Joins an upright column to the carriage of a horizontal slide. Datum: middle of the carriage, at its seats; x along the travel, y across.

- Below: two seats, 140 mm long, from y = 77 to 91 mm on each side. M6 threads at x = ±50, y = ±84. Dowels of 6 mm at x = 0, y = ±84, 10 mm proud.
- Between the seats a fixed cover passes 5 mm below them.
- Above: a column plate, 15 mm thick, front face at x = -70. M6 threads at x = -62.5, y = 0 and ±36; 6 mm dowels at x = -62.5, y = ±56, 8 mm proud.
- Two column ribs at y = ±58, M6 threads at x = -15 and 50.
- Load: 330 N down, 65 N m tilting forward.
- 200 a year.

The column can only be screwed on from below, and the fixed cover leaves 5 mm there. An M6 cap head is 6 mm high, so all seven column screws are sunk 6.5 mm into the underside. Four more, sunk from above, hold the plate to the carriage.

I mill it from 6061, 140 x 182 x 15 mm, about 1 kg; steel would be 3 kg on a moving axis. For strength I let the front half carry 650 N from the tilt and 165 N of weight across the 168 mm between seats. That is 34 N m. Counting only the 8.5 mm left over the counterbores, the stress is 41 MPa.

Dowels fix the column's direction. Of each pair, one hole is round and the other a slot with 0.5 mm to each end, pointing at the first, because hole distances vary. Both slots lie across the travel, so both dowels take the thrust. The plate is anodised.

The model, in CadQuery:

```python
"""Column foot."""

import cadquery as cq

CLEARANCE = {3: 3.4, 4: 4.5, 5: 5.5, 6: 6.6, 8: 9}
COUNTERBORE = {4: 8, 5: 9.5, 6: 11, 8: 14}
SIDES = (-1, 1)
LEAD_IN = 0.5
DOWEL_D = 6
DOWEL_DEPTH = 10
PIN_DEPTH = {3: 5, 4: 6, 6: 8}  # short dowels, by diameter: half lies in each piece
DOWEL_FLOAT = 0.5  # of a pair of dowels, one stands in a slot with this room to each end
CARRIAGE_L = 140
CARRIAGE_W = 182
EAR_IN = 77
EAR_SCREW = 50
EAR_Y = (EAR_IN + CARRIAGE_W / 2) / 2
SADDLE_T = 15
COLUMN_T = 15
RIB_X = 58
RIB_FOOT_SCREWS = (40, 105)
SINK = 6.5

COLUMN_X = COLUMN_T / 2 - CARRIAGE_L / 2
COLUMN_HEEL = [(COLUMN_X, y) for y in (-36, 0, 36)]
COLUMN_PIN_Y = 56
RIB_HEELS = [(COLUMN_T + x - CARRIAGE_L / 2, s * RIB_X) for s in SIDES for x in RIB_FOOT_SCREWS]

bottom = cq.Workplane("XY")
top = cq.Workplane("XY", origin=(0, 0, SADDLE_T))
underside = cq.Workplane(cq.Plane(origin=(0, 0, 0), xDir=(1, 0, 0), normal=(0, 0, -1)))


def cut_dowels(body, plane, hole, slot, depth, room):
    """A round hole, with room under the reamer, and a slot that points toward it."""
    return (
        body.copyWorkplane(plane)
        .pushPoints([hole]).circle(DOWEL_D / 2).cutBlind(depth)
        .copyWorkplane(plane)
        .pushPoints([hole]).circle((DOWEL_D - 0.2) / 2).cutBlind(depth + room)
        .copyWorkplane(plane)
        .pushPoints([slot]).slot2D(DOWEL_D + 2 * DOWEL_FLOAT, DOWEL_D, 90).cutBlind(depth)
    )


piece = cq.Workplane("XY").box(CARRIAGE_L, CARRIAGE_W, SADDLE_T, centered=(True, True, False))

# across the travel, so that both dowels take the thrust
piece = cut_dowels(piece, bottom, (0, EAR_Y), (0, -EAR_Y), DOWEL_DEPTH + 1, 1)
piece = cut_dowels(piece, top, (COLUMN_X, COLUMN_PIN_Y), (COLUMN_X, -COLUMN_PIN_Y), -(PIN_DEPTH[DOWEL_D] + 1), -1)

# lead-ins of the dowel holes and slots
piece = piece.edges(cq.selectors.BoxSelector((-5, -90, -0.1), (5, 90, 0.1))).chamfer(LEAD_IN)
piece = piece.edges(
    cq.selectors.BoxSelector((COLUMN_X - 5, -65, SADDLE_T - 0.1), (COLUMN_X + 5, 65, SADDLE_T + 0.1))
).chamfer(LEAD_IN)

# screws into the saddle, from above, and into the column and its ribs, from below
result = (
    piece.copyWorkplane(top)
    .rarray(2 * EAR_SCREW, 2 * EAR_Y, 2, 2)
    .cboreHole(CLEARANCE[6], COUNTERBORE[6], SINK)
    .copyWorkplane(underside)
    .pushPoints([(x, -y) for x, y in COLUMN_HEEL + RIB_HEELS])
    .cboreHole(CLEARANCE[6], COUNTERBORE[6], SINK)
)
```
